A mesh guard closes one side of a machine, between two columns that stand 1440 mm apart. Its frame has a level member at the top and one at the bottom, each 40 mm deep, with 2015 mm between their facing sides. Design the upright that joins them. There is one at each edge and one in between, all the same.

The wire mesh lies against the frame's inner side, so the uprights must be flush with the level members there and in front. Someone may fall against the guard; count on 300 N at half height of any upright. The frame is carried by two people when the machine is serviced, so keep it light. 18 a year.

Flush on both sides means 40 mm deep. I take rectangular tube, 20 x 40 x 2 mm in S235, with the 40 mm side along the push. The narrow side faces the viewer and hides little of the machine.

The middle upright is the worst placed, since only its ends are held. 300 N at half height gives 300 x 2015 / 4 = 151,000 N mm. On about 2000 mm³ that is 76 MPa, a third of the yield stress. At under 2 kg a metre, one upright weighs about 3.5 kg.

It is sawn square to 2015 mm and welded between the level members. There are no holes: the mesh is welded on, and the guard's fixings sit on separate pieces. So the three are alike and fit either way up.

CAD program (OpenSCAD, mm):

```openscad
// Guard stile.

$fn = 96;

guard_tube = [20, 40, 2];  // w, h, wall
guard_z = [330, 2385];
eps = 1;

length = guard_z[1] - guard_z[0] - 2 * guard_tube[0];

module rectangle_rounded(w, h, r) {
    offset(r = r)
        square([w - 2 * r, h - 2 * r], center = true);
}

module tube_section(size) {
    w = size[0];
    h = size[1];
    wall = size[2];
    difference() {
        rectangle_rounded(w, h, 1.5 * wall);
        rectangle_rounded(w - 2 * wall, h - 2 * wall, 0.5 * wall);
    }
}

linear_extrude(height = length)
    tube_section(guard_tube);
```
